- Fixed end of a valve's bellows, clamped between an aluminium cylinder and the valve body as part of the vacuum wall.
- Datum: the ring's underside, z = 0, on the floor of the cylinder's recess.
- Recess: 44.5 mm across, 2 mm deep. The body must rest on the ring, 0.2 mm clear of the cylinder.
- Body mouth: 38 mm bore, with a step of 42.2 mm by 1.15 deep for a 38 × 1.5 O-ring that seals against the ring.
- Bellows: 316L, 28 outside, 21 inside, with three 0.05 mm plies; rim at z = 5.5, laser welded from outside.
- A 19.8 mm spring passes through the middle.
- Four screws clamp with about 8.5 kN in all.
- One side sees 10⁻⁸ mbar to 5 bar absolute and 150 °C, the other atmosphere.
- Quantity: 5,000 a year.

One ring has to weld, seal and carry the clamping force. 316L matches the bellows, and hollow bar saves drilling out the middle. Lip, spigot and seal face are turned in one chucking, so they run true to each other.

The flange is 44.4 mm across and 2.2 thick, 0.2 proud of the recess. The body therefore lands on a band from 42.2 to 44.4 mm, 150 mm², and 8.5 kN gives 57 MPa there. The depth of the body's step, not the screw torque, sets the O-ring's squeeze.

A 37.9 mm spigot, 2 mm high, centres the ring in the body and holds the O-ring from inside. Chamfers on the spigot and on the flange's lower edge help both ends find their places.

Above it stands a 0.3 mm weld lip, 28 mm across, with a 1 mm groove behind it to hold the heat at the edge. The 21 mm bore clears the spring by 0.6 mm all round.

The part in CadQuery (millimetres):

```python
"""Bonnet ring."""

import cadquery as cq

BREAK = 0.3  # on turned edges
MOUTH_D = 38
RECESS_D = 44.5
RECESS_H = 2
BELLOWS_OD = 28
BELLOWS_ID = 21
LIP_T, LIP_GROOVE_D, LIP_GROOVE_W = 0.3, BELLOWS_OD - 2, 1
LIP_H = LIP_GROOVE_W + LIP_T
BONNET_T = RECESS_H + 0.2  # proud of its recess, so that the four screws clamp the body on the ring alone
BONNET_BORE, BONNET_LEAD, SPIGOT_H, PLAY = BELLOWS_ID, 0.6, 2, 0.1  # the chamfer finds the recess
BONNET = [(BELLOWS_OD / 2, BONNET_T + SPIGOT_H + LIP_H), (BELLOWS_OD / 2, BONNET_T + SPIGOT_H), ((MOUTH_D - PLAY) / 2 - BREAK, BONNET_T + SPIGOT_H),
          ((MOUTH_D - PLAY) / 2, BONNET_T + SPIGOT_H - BREAK), ((MOUTH_D - PLAY) / 2, BONNET_T),
          ((RECESS_D - PLAY) / 2, BONNET_T), ((RECESS_D - PLAY) / 2, 0)]

groove = (
    cq.Workplane("XY", origin=(0, 0, BONNET_T + SPIGOT_H))
    .circle(MOUTH_D / 2)
    .circle(LIP_GROOVE_D / 2)
    .extrude(LIP_GROOVE_W)
)

ring = (
    cq.Workplane("XZ")
    .polyline([(0, BONNET[0][1]), *BONNET, (0, BONNET[-1][1])])
    .close()
    .revolve(360, (0, 0, 0), (0, 1, 0))
    .faces("<Z")
    .edges()
    .chamfer(BONNET_LEAD)
    .cut(groove)
    .faces("<Z")
    .workplane(origin=(0, 0, 0))
    .hole(BONNET_BORE)
)

result = ring
```
